Two thirds of the way along a robot's forearm, the gripper's supply comes out of the hollow casting. One plate should carry the sockets and let the wrist's cable out.

- Datum: first M4 screw; x toward the wrist, y up.
- Flat pad on the arm with corners near (-7, -6), (89, -8), (159, 2), (159, 44), (-7, 58).
- Opening in it: about x 3 to 93, y 6 to 49. Round each fitting the pad is milled 7 mm deep for the nut: 33 mm across at the socket, 32 at the elbow, 24 at the couplings.
- M4 threads: (0, 0), (0, 52), (85, -1).
- Tool socket M22 at (20, 27), flange 26 mm.
- Air couplings M14 at (48, 37) and (45, 16), flanges 20 mm.
- Cable elbow M20 at (78, 25).
- Two cable clamps stand on the plate, with M5 threads in the arm at (109.4, 9.2), (114.6, 38.8), (131.4, 5.2), (136.6, 34.8).
- Hands push plugs in; hose water; 300 a year.

The pad is flat and supports the plate all round the opening, so only the area over the opening has to be stiff. Plugs are pushed by hand across some 45 mm of free height at the couplings, where the nut recesses reach from y 4 to 49, and 2 mm of S235 is enough for that. It also leaves most of each fitting's thread for its nut.

The outline follows the pad, so no edge stands out to catch a sleeve. Holes are 22.2 mm for the socket, 20.2 for the elbow and 14.2 for the couplings, which locates each fitting closely. The two coupling flanges pass each other with 1.2 mm.

Three 4.5 mm holes hold the plate at its socket end. Toward the wrist I add no screws: the clamps' four M5 screws pass through 5.5 mm holes and pin that end down. The plate is laser-cut, tumbled for safe edges and powder coated.

CAD program (FreeCAD, mm):

```python
"""Outlet plate. The origin lies on the arm's elbow axis, so the brief's datum, the first M4 screw, is at (471, 12); z = 0 is the outer face."""

import math
import FreeCAD as App
import Part
from FreeCAD import Vector


def polar(radius, angle, centre=(0, 0)):
    return centre[0] + radius * math.cos(math.radians(angle)), centre[1] + radius * math.sin(math.radians(angle))


def circle_of(count, diameter, start=0, centre=(0, 0)):
    return [polar(diameter / 2, start + 360 * k / count, centre) for k in range(count)]


def outline(points):
    """A face within the points (x, y, corner radius)."""
    corners = [Vector(x, y, 0) for x, y, r in points]
    arcs = []
    for k, corner in enumerate(corners):
        r = points[k][2]
        back = (corners[k - 1] - corner).normalize()
        ahead = (corners[(k + 1) % len(corners)] - corner).normalize()
        half = back.getAngle(ahead) / 2
        inward = (back + ahead).normalize()
        reach = r / math.tan(half)
        arcs.append((corner + back * reach, corner + inward * (r / math.sin(half) - r), corner + ahead * reach))
    edges = []
    for k, (start, middle, end) in enumerate(arcs):
        edges.append(Part.LineSegment(arcs[k - 1][2], start).toShape())
        edges.append(Part.Arc(start, middle, end).toShape())
    return Part.Face(Part.Wire(edges))


def disc(diameter, z0, z1, centre=(0, 0)):
    return Part.makeCylinder(diameter / 2, abs(z1 - z0), Vector(*centre, min(z0, z1)))


OUTLET = [(464, 6, 4), (560, 4, 10), (630, 14, 4), (630, 56, 4), (464, 70, 4)]
OUTLET_SCREWS, OUTLET_CLAMPS, CLAMP_PITCH = [(471, 12), (471, 64), (556, 11)], [(583, 36), (605, 32)], 30
OUTLET_CLAMP_AIM = -10
USER_SOCKET, ELBOW_AT, AIR_OUTLETS = (491, 39), (549, 37), [(519, 49), (516, 28)]
CLAMP_THREADS = [p for c in OUTLET_CLAMPS for p in circle_of(2, CLAMP_PITCH, 90 + OUTLET_CLAMP_AIM, c)]
OUTLET_T = 2

holes = [(*p, 4.5) for p in OUTLET_SCREWS] + [(*p, 5.5) for p in CLAMP_THREADS] + [(*p, 14.2) for p in AIR_OUTLETS] + [(*USER_SOCKET, 22.2), (*ELBOW_AT, 20.2)]

blank = outline(OUTLET).extrude(Vector(0, 0, OUTLET_T))
for x, y, d in holes:
    blank = blank.cut(disc(d, 0, OUTLET_T, (x, y)))

result = blank
Part.show(result)
```
